A lidar is the highest thing on a patrol vehicle. It needs a rigid, level seat that also finishes the turret's top. x is forward, z up from the floor; the lidar's axis is at x = 92, y = 0.

- Below: a metal plate with its top at z = 1,186.8 and three holes for M6 on a circle of 56, one straight ahead of the axis. A hole of 38 on the axis lets the lidar's cable through.
- Between: a thin plastic cover with its top at 1,275.2 and a hole of 73. Its flat area spans x = −86 to 206 and y = ±100. The turret's skin is bonded to this piece and hangs on it.
- Lidar: 105 across, 0.84 kg. Its window starts 17 above its foot and must begin at z = 1,298.
- It has a central 1/4-20 thread, 9 deep, and two dowel holes of 4 at y = ±44.45. Its cable leaves 14 behind the axis.
- Shocks of 10 g; rain and sun. 60 a year.

The lidar must take its level from the metal plate, not from the cover. A column of 72 therefore reaches down through the cover's hole and stands on the plate. Three holes in its foot take threaded inserts for M6.

Ten g on 0.84 kg is 82 N, about 130 above the plate, or 10.6 N m. That pulls about 250 N on the worst-placed screw. The pad's own 0.7 kg adds 5.5 N m, or 130 N, which makes about 380 N; the turret's skin, which hangs on the pad, adds to it.

Pad and column are one piece of PA12, powder-printed and painted. A mould for 60 a year would need cores from both ends.

The lidar sinks 17 into a recess of 105.6. A bore of 42 runs up the column to a floor 5.6 thick, where the central screw bears. A hole of 10 passes the cable. The pad tapers from 260 × 160 to 226 × 128, and a pocket underneath leaves its top 4 thick.

The part in FreeCAD (millimetres):

```python
"""Lidar pad."""

import math

import FreeCAD as App
import Part
from FreeCAD import Vector

LENS_T = 3
BOND = 0.18
TURRET_Z = 1272
PAD_Z = 1298
CAMERA_Z = 1161
CAMERA_BODY = 42
LIDAR_X = 92
LIDAR_D = 105
LIDAR_SUNK = 17
PAD_BOSS_D = 72
PAD_PCD = 56
DOWEL_D, DOWEL_L, DOWEL_PITCH = 4, 8, 88.9  # under the lidar
DECK_T = 4.76
DECK_Z = CAMERA_Z + CAMERA_BODY / 2


def rounded_rectangle(z, x, length, width, radius):
    """A level wire centred on (x, 0, z)."""
    dx, dy = length / 2 - radius, width / 2 - radius
    corners = ((dx, dy, 0), (-dx, dy, 90), (-dx, -dy, 180), (dx, -dy, 270))
    arcs = [
        Part.makeCircle(radius, Vector(x + cx, cy, z), Vector(0, 0, 1), start, start + 90)
        for cx, cy, start in corners
    ]
    edges = []
    for i, arc in enumerate(arcs):
        following = arcs[(i + 1) % 4]
        edges += [arc, Part.makeLine(arc.Vertexes[-1].Point, following.Vertexes[0].Point)]
    return Part.Wire(edges)


CAP_DEPTHS = (-BOND - LENS_T, -BOND)

foot = TURRET_Z - CAP_DEPTHS[0] + BOND
sections = [
    rounded_rectangle(z, x, length, width, radius)
    for z, x, length, width, radius in ((foot, 52, 260, 160, 52), (PAD_Z, 54, 226, 128, 46))
]
part = Part.makeLoft(sections, True, False)
part = part.makeFillet(6, [e for e in part.Edges if e.CenterOfMass.z > PAD_Z - 0.01])

pocket = Part.Face(rounded_rectangle(foot, -10, 84, 100, 30))
part = part.cut(pocket.extrude(Vector(0, 0, PAD_Z - foot - 4)))

# column down to the metal plate
base = Vector(LIDAR_X, 0, DECK_Z + DECK_T)
part = part.fuse(Part.makeCylinder(PAD_BOSS_D / 2, foot - DECK_Z, base)).removeSplitter()
holes = [
    Part.makeCylinder(21, foot - DECK_Z - DECK_T, base),
    Part.makeCylinder(3.4, 120, base),
    Part.makeCylinder(5, 120, base + Vector(-14, 0, 0)),
]
for angle in (0, 120, 240):
    a = math.radians(angle)
    offset = Vector(PAD_PCD / 2 * math.cos(a), PAD_PCD / 2 * math.sin(a), 0)
    holes.append(Part.makeCylinder(3.5, 14, base + offset))
for hole in holes:
    part = part.cut(hole)

seat = Vector(LIDAR_X, 0, PAD_Z - LIDAR_SUNK)
part = part.cut(Part.makeCylinder(LIDAR_D / 2 + 0.3, 2 * LIDAR_SUNK, seat))
for y in (-DOWEL_PITCH / 2, DOWEL_PITCH / 2):
    top = Vector(LIDAR_X, y, PAD_Z)
    part = part.cut(
        Part.makeCylinder(DOWEL_D / 2 + 0.16, LIDAR_SUNK + DOWEL_L / 2, top, Vector(0, 0, -1))
    )

result = part
Part.show(result)
```
